On top of the mower's hood sits an antenna puck for radio and satellite tracking, 52 mm in diameter and 13 mm high. It needs a cover that branches slide over and that doesn't weaken the signal.

Datum is the puck's axis on the hood's top face. The hood is 1.5 mm steel, and its underside can be reached when it is open. The flat area ends 81 mm from the axis at the nearest point. The hood's ribs stand 18 mm high, and the cover must not stand above them.

Thieves look for trackers, so nothing on the outside should invite a screwdriver. It sees sun, rain, hosing and knocks from twigs. It should match the hood's colour. We need 200 a year.

Metal would screen the antenna, so the cover is plastic. For 200 a year a mould doesn't pay; PA12 printed from powder is tough enough for twigs, and paint gives it the hood's colour and keeps the sun off.

It is a flat cone, 116 mm across at the foot and 86 mm on top, so branches ride up its side. At 18 mm it is level with the ribs. Wall and roof are 2.5 mm thick, which leaves 2.5 mm above the puck.

Three screws come up through the hood from inside, so none shows. They cut their own thread in 7.5 mm posts with 2.3 mm holes, 11 mm deep. The posts stand on a 37 mm radius, 7 mm clear of the puck. They run up into the roof and so support it too.

The open underside lets loose powder out after printing.

The model, in FreeCAD:

```python
"""Antenna cap."""

from math import cos, radians, sin

import FreeCAD as App
import Part
from FreeCAD import Vector

RIB_H = 18
CAP_D = 116
CAP_TOP_D = 86
CAP_WALL = 2.5
CAP_SCREW_R = 37
CAP_SCREWS = 3


def bolt_circle(d, count=4, start=45):
    return [(d / 2 * cos(radians(start + 360 * k / count)), d / 2 * sin(radians(start + 360 * k / count))) for k in range(count)]


def rods(d, z0, z1, places=((0, 0),)):
    return [Part.makeCylinder(d / 2, z1 - z0, Vector(x, y, z0)) for x, y in places]


CAP_HOLES = bolt_circle(2 * CAP_SCREW_R, CAP_SCREWS, 90)

inner, roof = 1.3 * CAP_WALL * 2, RIB_H - CAP_WALL
under_roof = CAP_D - inner - (CAP_D - CAP_TOP_D) * roof / RIB_H

cap = Part.makeCone(CAP_D / 2, CAP_TOP_D / 2, RIB_H)
cap = cap.cut(Part.makeCone((CAP_D - inner) / 2, under_roof / 2, roof))
cap = cap.fuse(rods(7.5, 0, roof, CAP_HOLES)).removeSplitter()
cap = cap.cut(rods(2.3, 0, 11, CAP_HOLES))

result = cap
Part.show(result)
```
